This is the cylinder tube of a robot's balancer. Oil fills the rod side at up to 260 bar; a disc bursts at 330 bar, when the pull is 70 kN.

Measure from the rear end. A cap with an M64 × 2 thread screws 18 mm in until its 75 mm collar meets the tube; it is tightened to 90 kN. The piston runs in a 60 mm bore on a 20 mm long land, whose rear edge comes back to 21.5 mm. It travels 208 mm and needs 22.5 mm more before it meets the gland.

The gland reaches 26 mm into the front end: first a plain 59.9 mm nose, 13 mm long, with an O-ring, then its own M64 × 2 thread. Seals have to go in undamaged. 600 a year.

The length adds up from the travel: 21.5 + 208 + 20 + 22.5 + 26 gives 298 mm.

The tube is 75 mm outside, flush with the cap's collar, so the wall is 7.5 mm. At 330 bar the bore sees 33 × (37.5² + 30²) / (37.5² − 30²) = 150 MPa. Under the threads the wall is 5.5 mm, and 90 kN makes 75 MPa there. S355 cylinder tube carries both.

The rear thread is 20 mm long. The front one is only 14, because the gland's O-ring must already sit in the smooth bore behind it, and a longer thread would take travel from the piston.

Both ends of the bore open with a 3 mm cone of 15°, which leads the seals in past the threads. The threads are cut on the lathe and the bore is honed for the piston seal.

The model, in CadQuery:

```python
"""Balancer barrel."""

import math
import cadquery as cq

BARREL_L = 298
REAR_THREAD, FRONT_THREAD = (0, 20), (BARREL_L - 14, BARREL_L)
edge = 0.4
long = 3
deep = round(long * math.tan(math.radians(15)), 2)

# The corners (radius, z) of the outside and the stepped bore, each open edge chamfered
outside = [
    (75 / 2 - edge, 0),
    (75 / 2, edge),
    (75 / 2, BARREL_L - edge),
    (75 / 2 - edge, BARREL_L),
]
bore = [
    (64 / 2 + edge, 0),
    (64 / 2, edge),
    (64 / 2, REAR_THREAD[1]),
    (61.8 / 2 + edge, REAR_THREAD[1]),
    (61.8 / 2, REAR_THREAD[1] + edge),
    (61.8 / 2, REAR_THREAD[1] + 1),
    (60 / 2 + deep, REAR_THREAD[1] + 1),
    (60 / 2, REAR_THREAD[1] + 1 + long),
    (60 / 2, FRONT_THREAD[0] - 1 - long),
    (60 / 2 + deep, FRONT_THREAD[0] - 1),
    (61.8 / 2, FRONT_THREAD[0] - 1),
    (61.8 / 2, FRONT_THREAD[0] - edge),
    (61.8 / 2 + edge, FRONT_THREAD[0]),
    (64 / 2, FRONT_THREAD[0]),
    (64 / 2, BARREL_L - edge),
    (64 / 2 + edge, BARREL_L),
]

result = (
    cq.Workplane("XZ")
    .polyline(outside + bore[::-1])
    .close()
    .revolve(360, (0, 0, 0), (0, 1, 0))
)
```
